This part turns a finger's squeeze into the push that closes an eyelash curler. Quantity: 500,000 a year.

Datum is the pivot, with the jaws shut; "up" is along the handle towards them. The finger, up to 14 mm thick, sits 49 mm away, 40° from straight down on the side away from the eye. The hinge of a link sits 10.2 mm away, 57° from up, towards the eye. The link is 1.5 mm wire whose base, bent to 2.4 mm radius, must be threaded through.

The lever turns on a 2.3 mm rivet in a 2.55 mm slot between two handle flats, each 4 mm wide, with 0.15 mm side play. It opens 45°. There, two lugs inside the slot meet the lever's edge 2 mm off the line from pivot to hinge, about 2 mm out from the pivot.

Loads: 10 N at the finger, 46 mm from the pivot; 50 N at the link; 240 N on the lugs. Expect damp and skin oil.

Finger loop and nose come from one 2.4 mm S355 wire, bent double. The squeeze puts 10 × 46 / (2 × 1.36 mm³) = 170 MPa at most in the two strands.

The slot is too narrow for two round strands, so both ends are pressed flat, face to face. Each is 1.2 mm thick and 4 mm wide: 2.4 mm together, which gives the 0.15 mm play and puts the nose's edge 2 mm off its centre line for the lugs. The 2.4 mm pivot hole keeps 0.8 mm on each side. The round strands begin 5.2 mm from the pivot, outside the handle's flats.

Finger and hinge don't lie on one line through the pivot, so the shank is cranked by 36°, 12.3 mm below it.

The link's hole is 1.9 mm, with mouths chamfered by 0.3 mm so that the curved base threads through. The nose ends 2.4 mm beyond the hole's centre, with 1.5 mm corners.

Bare S355 rusts in damp and skin oil, so the lever is plated: about 10 µm of bright nickel under rose gold. Even if the handle's flats get as much, 0.11 mm of the side play is left.

The part in FreeCAD (millimetres):

```python
"""Lever. The origin is the pivot and +Y is towards the eye; z runs along the shank, and with the jaws shut leans 21° from the handle's "up" towards the eye."""

import FreeCAD as App
import Part
from FreeCAD import Vector
from math import cos, radians, sin, tan

WIRE, BEND_R = 2.4, 4.5
STRAND_X = 1.25  # the two strands lie side by side
FLAT_T, FLAT_W, FLAT_R = 1.2, 4, 0.4
FLAT_TAIL, STEP_AT, RUN_OUT = 4.8, 5.2, 7.8  # below the pivot: the full width ends, a step leads back to the round, the taper ends
LOOP_W, LOOP_H, LOOP_SHOULDER = 18.2, 30.8, 18.3
LOOP_R, SHOULDER_R = 12, 11
PIVOT_HOLE = 2.4
LEVER_L = 60.1
CRANK, CRANK_AT = 36, 12.3  # angle between nose and shank, and the bend's distance from the pivot
NOSE_ARM, NOSE_L = 10.2, 12.6  # from the pivot to the link's hole, and to the tip
NOSE_R, STEP_CHAMFER = 1.5, 0.5
LINK_HOLE, LINK_MOUTH = 1.9, 0.3  # the mouths are chamfered, so that the bent link threads through


def loop_corners(y, bottom, side):
    """Corners (x, y, z, radius) of a finger loop, which crosses from the left strand to the right one."""
    out = y + side * LOOP_W
    return [(-STRAND_X, y, bottom, BEND_R), (-STRAND_X / 3, out, bottom, LOOP_R),
            (STRAND_X / 3, out, bottom + LOOP_SHOULDER, SHOULDER_R), (STRAND_X, y, bottom + LOOP_H, BEND_R)]


def mirrored(corners):
    return [(-x, y, z, r) for x, y, z, r in reversed(corners)]


def on_nose(distance):
    """(y, z) of the lever's nose at that distance from the pivot; the lever's z runs along its shank."""
    return distance * sin(radians(CRANK)), distance * cos(radians(CRANK))


def lever_corners(end):
    """The lever's wire, to that distance past the pivot."""
    crank_y, crank_z = on_nose(-CRANK_AT)
    right = [(STRAND_X, crank_y, crank_z, BEND_R), (STRAND_X, *on_nose(end), 0)]
    return [*mirrored(right), *loop_corners(crank_y, -LEVER_L, -1), *right]


def round_wire(corners, d):
    points = [Vector(*c[:3]) for c in corners]
    edges, start = [], points[0]
    for before, corner, after, (*_, r) in zip(points, points[1:], points[2:], corners[1:]):
        back, ahead = (before - corner).normalize(), (after - corner).normalize()
        half = back.getAngle(ahead) / 2
        first, last = corner + back * (r / tan(half)), corner + ahead * (r / tan(half))
        middle = corner + (back + ahead).normalize() * (r / sin(half) - r)
        edges += [Part.makeLine(start, first), Part.Arc(first, middle, last).toShape()]
        start = last
    edges.append(Part.makeLine(start, points[-1]))
    path = Part.Wire(edges)
    section = Part.Wire([Part.makeCircle(d / 2, points[0], points[1] - points[0])])
    return path.makePipeShell([section], True, False)


def flat_section(x, z, width):
    """Rounded rectangle across one flat, with its middle at x."""
    dx, dy = FLAT_T / 2 - FLAT_R, width / 2 - FLAT_R
    arcs = [
        Part.makeCircle(FLAT_R, Vector(x + sx * dx, sy * dy, z), Vector(0, 0, 1), angle, angle + 90)
        for sx, sy, angle in ((1, 1, 0), (-1, 1, 90), (-1, -1, 180), (1, -1, 270))
    ]
    edges = []
    for arc, following in zip(arcs, arcs[1:] + arcs[:1]):
        edges += [arc, Part.makeLine(arc.Vertexes[-1].Point, following.Vertexes[0].Point)]
    return Part.Wire(edges)


def coined_flats(x, *above):
    """Both flats along z, x from the middle; they spread out of the round strands, and go on by the (z, width) above."""
    sections = [
        flat_section(middle, z, width)
        for middle, z, width in ((STRAND_X, -RUN_OUT, FLAT_T), (x, -FLAT_TAIL, FLAT_W), *((x, *row) for row in above))
    ]
    flat = Part.makeLoft(sections, True, True)
    return flat.fuse(flat.mirror(Vector(0, 0, 0), Vector(1, 0, 0))).removeSplitter()


nose = Part.makeBox(2 * FLAT_T, FLAT_W, 2 * NOSE_L, Vector(-FLAT_T, -FLAT_W / 2, -NOSE_L))
nose = nose.makeFillet(NOSE_R, [e for e in nose.Edges if e.BoundBox.XLength > FLAT_T])
flats = coined_flats(FLAT_T / 2, (NOSE_L, FLAT_W)).common(nose)
for d, z in ((PIVOT_HOLE, 0), (LINK_HOLE, NOSE_ARM)):
    flats = flats.cut(Part.makeCylinder(d / 2, 4 * FLAT_T, Vector(-2 * FLAT_T, 0, z), Vector(1, 0, 0)))
for side in (-1, 1):
    mouth = Part.makeCone(LINK_HOLE / 2 + LINK_MOUTH, LINK_HOLE / 2, LINK_MOUTH,
                          Vector(side * FLAT_T, 0, NOSE_ARM), Vector(-side, 0, 0))
    flats = flats.cut(mouth)

lever = round_wire(lever_corners(-STEP_AT), WIRE)
ends = [e for f in lever.Faces if isinstance(f.Surface, Part.Plane) for e in f.Edges]
lever = lever.makeChamfer(STEP_CHAMFER, ends)
lever = lever.fuse(flats.rotated(Vector(0, 0, 0), Vector(1, 0, 0), -CRANK)).removeSplitter()

result = lever
Part.show(result)
```
